For driving, a rover arm swings a T-shaped bar under its turret into a catch on the base. Please design the catch. No actuator is available: the swing itself must engage and release it.

The datum is on the top of a 7 mm wide beam, on its centreline, where the middle of the bar comes to rest. The bar arrives from ahead, almost level, along a line 10.6° off square to the beam.

The T hangs head down. Its head is 11 mm wide and 2.5 mm high, with its underside nominally 9.5 mm above the beam. The stem is 4 mm wide. From 8.4 mm above the head's underside a fillet widens it, up to a shoulder 12.5 mm across at 10 mm. The bar is 6 mm thick but stands 23° askew, so it measures 6.5 mm along its travel.

It may arrive 3 mm to either side and 1.5 mm high or low. Once in, it must not lift out or swing sideways while the rover drives: 2.3 kg at 4 g, or 90 N. Dust will lie on everything. One per arm, four a year.

A slotted channel, open at both ends, needs no moving part and lets dust be pushed through. Inside it is 14 mm wide and 6.5 mm high, from 7.5 to 14 mm above the beam. The head therefore has 1.5 mm each side and 2 mm up or down. The stem passes a 7 mm slot in the roof.

From 2 mm ahead of the datum, both sides flare at 22°. Over the last 5 mm they open by 2 mm each, so the mouth catches 3.5 mm to either side.

The roof's lips are 2 mm thick and overhang 3.5 mm. With 45 N at the edge of each, over only the 6.5 mm that the bar covers, they see about 36 MPa; grade 2 titanium yields at about 275. The top is 16 mm up; even a bar 2 mm low has its shoulder at 17.5. Its fillet then starts at 15.9, where the slot still leaves 1.5 mm each side.

I profile it from titanium plate and mill the flares on an angle plate. Two M2 screws hold the 2.5 mm feet. Their holes are set askew, so that they fall on the beam's centreline.

The part in CadQuery (millimetres):

```python
"""T-bar channel, from 5 behind the datum to 7 ahead of it. The origin is the datum on the beam's top, with x ahead and z up.
The arm's swing brings the T-bar in toward -x for driving. The flared mouth catches it 3.5 to either side and 2 up or down."""

from math import cos, radians, sin
import cadquery as cq

CLEAR = {1.6: 1.8, 2: 2.4, 2.5: 2.9, 3: 3.4, 4: 4.5, 5: 5.5}  # ISO 273 medium
PAD = 34
BRACKET_T, BEAM_TOP = 7, 38  # the beam's width, and the height of its top in the arm's own frame
CHANNEL = dict(y=-200, x=(-5, 7), width=20, floor=7.5, lip=2, play=(3, 4), flare=22, flare_x=2, screws=12.7)
T_BAR = dict(stem=4, head=(11, 2.5))
FOOT_T = 2.5

BEAM_X = (-PAD - BRACKET_T, -PAD)
BEAM_MID = sum(BEAM_X) / 2


def azimuth_way(at):
    """The way in which the arm's swing carries a point of the turret out of the channel; in the arm's own frame, the swing's axis is at x = y = 0."""
    return cq.Vector(-at.y, at.x, 0).normalized()


CHANNEL_AT = cq.Vector(BEAM_MID, CHANNEL["y"], BEAM_TOP)
CHANNEL_SEAT = cq.Plane(CHANNEL_AT, azimuth_way(CHANNEL_AT), cq.Vector(0, 0, 1))
CHANNEL_SCREWS = [
    CHANNEL_SEAT.toLocalCoords(CHANNEL_AT + cq.Vector(0, s * CHANNEL["screws"], FOOT_T)).toTuple()[:2]
    for s in (-1, 1)
]

c, half, foot = CHANNEL, CHANNEL["width"] / 2, CHANNEL["screws"] + 2.5
slot, room = (T_BAR["stem"] + c["play"][0]) / 2, (T_BAR["head"][0] + c["play"][0]) / 2
under = c["floor"] + T_BAR["head"][1] + c["play"][1]
start, length = c["x"][0], c["x"][1] - c["x"][0]


def outline(side):
    """A closed polygon through the (x, y) of one side and their mirror images."""
    return cq.Sketch().polygon([*side, *[(-x, y) for x, y in side[::-1]], side[0]])


body = outline([(foot, 0), (foot, FOOT_T), (half, FOOT_T), (half, under + c["lip"])])
body = body.vertices(">Y").fillet(0.8).reset()
way = outline([(room, c["floor"]), (room, under), (slot, under), (slot, under + 2 * c["lip"])])
way = way.vertices("<X or >X").fillet(1.5).reset()

result = (
    cq.Workplane("YZ", origin=(start, 0, 0)).placeSketch(body).extrude(length)
    .cut(cq.Workplane("YZ", origin=(start, 0, 0)).placeSketch(way).extrude(length))
)

# the flared mouth
mouth = way.faces().val().moved(cq.Workplane("YZ", origin=(c["flare_x"], 0, 0)).plane.location)
for s in (-1, 1):
    angle = radians(s * c["flare"])
    flare = cq.Solid.extrudeLinear(mouth, cq.Vector(cos(angle), sin(angle), 0) * c["width"])
    result = result.cut(cq.Workplane(obj=flare))

# the screw holes in the feet
result = result.cut(
    cq.Workplane("XY").pushPoints(CHANNEL_SCREWS).circle(CLEAR[2] / 2).extrude(FOOT_T)
)
```
